This is the lower half of a drone's slide-in battery case, 100,000 a year, holding a pouch cell 25 by 50 by 8 mm that may swell 0.5 mm, and ahead of it an upright protection board 25 mm wide, 8.3 high and 0.8 thick with a socket 10 wide, 4 high and 3 deep, whose ears, 12.4 wide over both, start 1 mm behind its mouth; the cell's two tabs, 4 mm wide, cross to the board at x ±9.3, over its shoulders at z 8.4. Measured from the middle of the bay's floor at its front stops, y toward the open tail, the bay is 27.7 mm wide at the floor, 28.3 at the top and 10.8 high, and its mouth is at y 58.5; the socket's mouth is at y 0, centred at z 7.6, and a flat lid, with tongues that reach 1.5 mm into the tray's four corners, closes the case at z 9.6. The lid's latch, 8.6 mm wide with its underside at z 12.5 near y 59, is pinched down with 3.7 N against this part and must be stopped after 1.5 mm.

The case must be thin, since the bay leaves little beyond the cell, and must weld to its lid. ABS moulded with 0.9 mm walls does both. A flat rim would give an ultrasonic weld nothing to melt first, so a ridge 0.3 mm high and 0.6 wide runs round it, broken only by the socket's notch; it melts away as the lid comes down to the rim.

The tray is 27.7 by 58.4 mm at the rim and 9.5 mm high, and narrows slightly toward the floor like the bay. The cell's pocket is 8.6 mm deep, which leaves 0.6 mm to swell, and its inside corners are rounded.

A 0.9 mm wall separates the cell from the board, so the soft pouch can't rub on solder joints. Two notches, 4.8 mm wide, let the tabs over it. A notch in the front wall, open at the rim, takes the socket from above. At 4 mm, just the socket's height, it would let a socket 0.1 mm over size hold the lid off its weld, so it is 4.15 mm deep. A socket of true height can then sit up to 0.15 mm low, which its upright blade contacts allow.

At the tail a ledge 8.4 mm wide and 2 mm thick stands out 6 mm for the finger, with a lip for a nail. Pinched at its end it sees 3.7 × 6/(8.4 × 2²/6) = 4 MPa, which is low for ABS. A rib on the ledge stops the latch after 1.45 mm, before it can be overbent. But 3.7 N only frees the latch: once it is on the rib, a thumb can press with 30 N, and a ledge 1.2 mm thick would then see 30 × 6/(8.4 × 1.2²/6) = 89 MPa, about twice what ABS stands. At 2 mm it sees 30 × 6/(8.4 × 2²/6) = 32 MPa. The tail wall behind it takes the same bending, so it is 2 mm thick too, from the floor up, thickened inward over the ledge's width alone, where the lid's tongues don't reach and the cell keeps about 1 mm of room in length. A bevel under the ledge's root eases the corner that is pulled. The thick end sets later than the 0.9 mm walls, so the tray is gated at the ledge's side, outside the bay, and that end stays packed until it has set.

The part in CadQuery (millimetres):

```python
"""Battery tray. The brief's datum, the middle of the bay's floor at its front stops, lies at (0, -20, 12) here; the axes run the same way."""

import math
import cadquery as cq

THIN, DRAFT = 0.9, 0.8
TAIL = (38.5, 36.4, 33.8)
PACK_W, PACK_Y, PACK_END, PACK_Z = 27.7, -20, 38.4, (12.1, 22.6)  # leaves the cell 0.6 to swell
POCKET_R, POCKET_FLOOR_R = 0.6, (0.25, 0.45)  # upright corners in the tray; corners at the floor of the board's pocket and of the cell's
SOCKET, LID_T = (10, 3, 4), 1
SOCKET_PLAY = 0.15  # the notch is deeper than the socket by this, so that one over size can't hold the lid off its weld
RIDGE_W, RIDGE_H = 0.6, 0.3  # the ridge on the rim that melts in the ultrasonic weld
LID_Z = PACK_Z[1] - LID_T
PACK_BOARD_Z = (13.2, 20.4, 21.5)
TAB_X = 9.3
TAB_W = 4
LATCH_W = 8.6
LATCH_T = (1.6, 1.3)
LATCH_Z = 24.2
LATCH_DIP = 1.45
LATCH_TOP = LATCH_Z + LATCH_T[0]
LEDGE_OUT, LEDGE_LIP, LEDGE_T = 6, 1.2, 2  # the finger ledge of the pack; so thick, it takes a thumb's 30 N on the stopped latch
BOARD_T = 0.8
SLOPE = math.tan(math.radians(DRAFT))


def pad(width, span, radius, z):
    """A rounded rectangle about the centre line, from span[0] to span[1] in y."""
    sketch = cq.Sketch().rect(width, span[1] - span[0]).vertices().fillet(radius)
    return sketch.moved(cq.Location((0, (span[0] + span[1]) / 2, z)))


def loft(*sketches):
    return cq.Workplane("XY").placeSketch(*sketches).loft(ruled=True)


LATCH_RISE_Y = TAIL[0] + 0.3
PACK_BOARD_Y = PACK_Y + SOCKET[1] + BOARD_T  # its back, which bears on the tray's dividing wall


def pack_plan(inset, z):
    return pad(PACK_W - 2 * inset, (PACK_Y + inset, PACK_END - inset), max(1.2 - inset, POCKET_R), z)


def pack_pocket(span, radius):
    """A room in the tray, from span[0] to span[1] in y at the rim, with all its corners rounded."""
    floor = PACK_Z[0] + THIN
    lean = (LID_Z - floor) * SLOPE
    room = loft(*[pad(PACK_W - 2 * (THIN + g), (span[0] + g, span[1] - g), POCKET_R - g, z) for g, z in ((lean, floor), (0, LID_Z))])
    return room.faces("<Z").edges().fillet(radius)


def make_battery_tray():
    lean = (LID_Z - PACK_Z[0]) * SLOPE
    # along the middle of the rim, with a tip 0.04 wide
    ridge = loft(pack_plan((THIN - RIDGE_W) / 2, LID_Z), pack_plan(THIN / 2 - 0.02, LID_Z + RIDGE_H)).cut(
        loft(pack_plan((THIN + RIDGE_W) / 2, LID_Z), pack_plan(THIN / 2 + 0.02, LID_Z + RIDGE_H))
    )

    part = loft(pack_plan(lean, PACK_Z[0]), pack_plan(0, LID_Z)).faces("<Z").edges().chamfer(0.3)
    screen = (PACK_BOARD_Y + lean, PACK_BOARD_Y + lean + THIN)  # a wall between the protection board and the cell, with a notch for each tab
    for span, radius in zip(((PACK_Y + THIN, screen[0]), (screen[1], PACK_END - THIN)), POCKET_FLOOR_R):
        part = part.cut(pack_pocket(span, radius))

    screen_top = (0, (screen[0] + screen[1]) / 2, LID_Z)
    # keeps the wall off the lid between the notches; its short ends outside them stay level with the rim
    part = part.cut(cq.Workplane("XY", origin=screen_top).rect(2 * TAB_X, THIN + 0.4).extrude(-0.1))
    part = part.cut(
        cq.Workplane("XY", origin=screen_top)
        .pushPoints([(-TAB_X, 0), (TAB_X, 0)])
        .rect(TAB_W + 0.8, THIN + 0.4)
        .extrude(PACK_BOARD_Z[1] - 0.6 - LID_Z)
    )

    # Behind the ledge the tail wall is as thick as the ledge; it is bevelled at its foot, rounded toward the pouch, and kept 0.1 off the lid
    floor = PACK_Z[0] + THIN
    levels = ((lean + 0.35, floor - 0.1), (lean, floor + 0.25), (0, LID_Z - 0.1))
    part = part.union(loft(*[pad(LATCH_W - 0.2 + 2 * g, (PACK_END - LEDGE_T - g, PACK_END - 0.3), 0.4, z) for g, z in levels]))

    back, end, under, stop = PACK_END - 0.7, PACK_END + LEDGE_OUT, LID_Z - LEDGE_T, LATCH_TOP - LATCH_T[1] - LATCH_DIP
    # The finger ledge is pinched against the thumb pad; a nail hooks behind its lip, and its rib stops the latch
    ledge = (
        cq.Workplane("YZ")
        .polyline([
            (back, under - 0.6),
            (PACK_END - 0.1, under - 0.6),
            (PACK_END + 0.5, under),
            (end - 1.3, under),
            (end - 1.2, under - LEDGE_LIP),
            (end - 0.1, under - LEDGE_LIP),
            (end, LID_Z - 0.4),
            (end - 0.4, LID_Z),
            (LATCH_RISE_Y + 1, LID_Z),
            (LATCH_RISE_Y + 1, stop),
            (LATCH_RISE_Y, stop),
            (LATCH_RISE_Y, LID_Z),
            (back, LID_Z),
        ])
        .close()
        .extrude(LATCH_W / 2 - 0.1, both=True)
    )
    part = part.union(ledge)
    part = part.union(ridge)  # before the socket's notch, which breaks it

    w, low = SOCKET[0] / 2 + 0.1, LID_Z - SOCKET[2] - SOCKET_PLAY
    notch = (
        cq.Workplane("XZ", origin=(0, PACK_Y - 1, 0))
        .polyline([(-w, low), (w, low), (w + 0.06, LID_Z + 1), (-w - 0.06, LID_Z + 1)])
        .close()
        .extrude(-2.2)
    )
    return part.cut(notch)


result = make_battery_tray()
```
